The control slope of a laboratory instrument needs a printed face that labels its keys and frames its display. The slope is part of a plastic moulding, 346 mm wide, and bows across its width with a radius of 1,700 mm. It will get a shallow seat to suit your part.

Measure x from the centreline and v up the slope from its lower edge at the middle. Seven key caps of 10.5 mm stand at x 55 and 86, v 25, 38 and 51, and at x 118, v 25. A 14 mm cap stands at x 148, v 52. The display centre is x −112, v 33, and its visible field is 64.5 × 14 mm with one line of text. A clear PET film, 83 × 24 mm, will stick to the adhesive back of your part and close the display opening. The key caps seal behind the moulding. A finger recess cuts the upper edge within x ±48, down to v 53. At x ±166 the lower edge has risen to v 9.5 and the upper edge is at v 84.

It is wiped with ethanol and detergent. 1,000 a year.

A printed PET sheet 0.5 mm thick suits this: ethanol doesn't harm it, and artwork and outline need only cheap tools at this volume. It is cut flat and laid on the bow. The cutting pattern must be unrolled from the bowed solid: along the sheet, the 14 mm key's hole lies 148.19 mm from the centreline, and cutting it at 148 would take 0.19 of the 0.25 mm gap beside the cap. Since the slope curves one way only, the sheet follows without creases; the bending strain is 0.25 / 1,700, or 0.015%.

The outline is 332 mm wide and stays about 4 to 5 mm inside the slope's lower edge. At the top it dips to v 47 in the middle, 6 mm below the finger recess, so fingers don't catch its edge. Corners are rounded by 14 mm above and 8 mm below, because sharp ones lift first.

The key holes are 0.5 mm larger than the caps, so the caps move freely. The window is 64 × 11 mm: it frames the line of text and hides the borders of the display, as it lies 0.25 mm inside the visible field at each end and 1.5 mm above and below. At 76 mm it would exceed the visible field by 11.5 mm, and 5.75 mm of the display module would show at each end. The clear film behind it keeps the wiping liquid out, and overlaps the window by at least 6.5 mm all round.

CAD program (CadQuery, mm):

```python
"""Switch pad."""

import cadquery as cq

CROWN = 1700
PAD_T, PAD_HALF = 0.5, 166
DISPLAY, WINDOW = (-112, 33), (64, 11)  # just inside the visible field of 64.5 x 14
KEYS = [(x, v) for x in (55, 86) for v in (51, 38, 25)] + [(118, 25), (148, 52)]
KEY_D, RUN_KEY_D = 10.5, 14

pad_outline = (
    cq.Sketch()
    .arc((-PAD_HALF, 13.5), (0.0, 5.0), (PAD_HALF, 13.5))
    .segment((PAD_HALF, 13.5), (PAD_HALF, 79.0))
    .arc((PAD_HALF, 79.0), (110.0, 74.0), (52.0, 71.0))
    .arc((52.0, 71.0), (0.0, 47.0), (-52.0, 71.0))
    .arc((-52.0, 71.0), (-110.0, 74.0), (-PAD_HALF, 79.0))
    .segment((-PAD_HALF, 79.0), (-PAD_HALF, 13.5))
    .assemble()
    .vertices(cq.selectors.BoxSelector((-200, 60, -1), (200, 100, 1)))
    .fillet(14)
    .reset()
    .vertices(cq.selectors.BoxSelector((-200, 0, -1), (200, 20, 1)))
    .fillet(8)
    .reset()
)

base = cq.Workplane("XY", origin=(0, 0, -20))

key_holes = (
    base.pushPoints(KEYS[:7])
    .circle(KEY_D / 2 + 0.25)
    .extrude(40)
    .union(base.pushPoints(KEYS[7:]).circle(RUN_KEY_D / 2 + 0.25).extrude(40))
)

window = base.center(*DISPLAY).rect(*WINDOW).extrude(40).edges("|Z").fillet(2)

# The bowed slope, PAD_T thick
crown = (
    cq.Workplane("XZ", origin=(0, 0, -CROWN))
    .circle(CROWN)
    .circle(CROWN - PAD_T)
    .extrude(-250)
)

result = (
    base.placeSketch(pad_outline)
    .extrude(40)
    .cut(key_holes)
    .cut(window)
    .intersect(crown)
)
```
